- Spaces a packing gripper away from a robot's tool flange.
- Datum: the flange's face; distances run toward the gripper.
- Robot side: ISO 9409-1-100-6-M8, with a 63 mm H7 centring bore, six M8 threads on a 100 mm circle and an 8 mm dowel on the same circle.
- Gripper side: a flat plate held by four M8 screws on a 46 mm circle, the first 45° round from the dowel.
- A hose coil winds loosely round the neck from 24 to 73 mm, nowhere closer than 38 mm to the axis. It must slide without snagging.
- The flange screws are tightened from the gripper side.
- Load: 11 kg centred 200 mm out, stopped at up to 30 m/s².
- Dry food hall; 100 a year.

The hose coil sets the length and the slimness. I make the neck 76 mm long, 3 mm more than the coil needs, and 64 mm in diameter, which leaves the hose 6 mm.

It is round throughout, so it is turned from 6061-T6 in two chuckings and drilled. A smooth cylinder gives the hose nothing to catch on.

A 120 mm flange, 12 mm thick, takes the six M8 screws. Their heads lie 11 mm clear of the neck, so a key goes straight in. A 62.96 mm spigot, 5 mm long, centres the part, and a reamed hole for the dowel fixes its angle.

Strength is ample: 11 × 30 = 330 N at 188 mm from the root gives 62 N·m, or 2.5 MPa. The 64 mm diameter really serves the four M8 threads, 18 mm deep, which keep 5 mm of wall outside them. A 24 mm bore takes out idle metal.

CAD program (CadQuery, mm):

```python
"""Gripper neck. Its spigot and holes mate with ISO 9409-1-100-6-M8. The robot flange's face is z = 0; the gripper lies toward -z."""

import cadquery as cq

SEAT_PLAY = 0.04
PLUG_D = 14
FLANGE_PCD = 100
FLANGE_BORE = 63
NECK_D, NECK_FLANGE, NECK_T, NECK_L, NECK_PCD = 64, 120, 12, 76, 46
PITCH = {3: 0.5, 4: 0.7, 5: 0.8, 6: 1, 8: 1.25, 10: 1.5, 12: 1.75, PLUG_D: 1.5, 16: 2, 20: 2.5}
CLEAR = {3: 3.4, 4: 4.5, 5: 5.5, 6: 6.6, 8: 9, 10: 11, 12: 13.5, 16: 17.5, 20: 22}


def tap_drill(d, depth):
    """Diameter and depth of the core hole under a thread."""
    return round(d - PITCH[d] + 0.01, 1), depth + 3 * PITCH[d]


def tapped_hole(d, depth):
    """The cutter of a blind tapped hole, from the origin toward +z."""
    core, deep = tap_drill(d, depth)
    return (
        cq.Workplane("XZ")
        .polyline([(0, 0), (d / 2, 0), (d / 2, depth), (core / 2, depth), (core / 2, deep), (0, deep + 0.3 * core)])
        .close()
        .revolve(360, (0, 0, 0), (0, 1, 0))
        .val()
    )


flange = cq.Workplane("XY").circle(NECK_FLANGE / 2).extrude(-NECK_T).edges("%CIRCLE").chamfer(0.8)
shank = cq.Workplane("XY", origin=(0, 0, -NECK_L)).circle(NECK_D / 2).extrude(NECK_L - NECK_T)
spigot = cq.Workplane("XY").circle((FLANGE_BORE - SEAT_PLAY) / 2).extrude(5)

neck = (
    flange.union(shank)
    .union(spigot)
    .faces(">Z")
    .workplane(origin=(0, 0, 5))
    .hole(24)
    .faces("<Z or >Z")
    .edges()
    .chamfer(0.8)
)

flange_holes = (
    cq.Workplane("XY").polarArray(FLANGE_PCD / 2, 30, 360, 6).circle(CLEAR[8] / 2).extrude(-NECK_T)
)
dowel_hole = cq.Workplane("XY").center(FLANGE_PCD / 2, 0).circle(8 / 2).extrude(-NECK_T)
tap = tapped_hole(8, 18)
tapped_holes = (
    cq.Workplane("XY", origin=(0, 0, -NECK_L))
    .polarArray(NECK_PCD / 2, 45, 360, 4)
    .eachpoint(lambda loc: tap.moved(loc))
)

result = neck.cut(flange_holes).cut(dowel_hole).cut(tapped_holes)
```
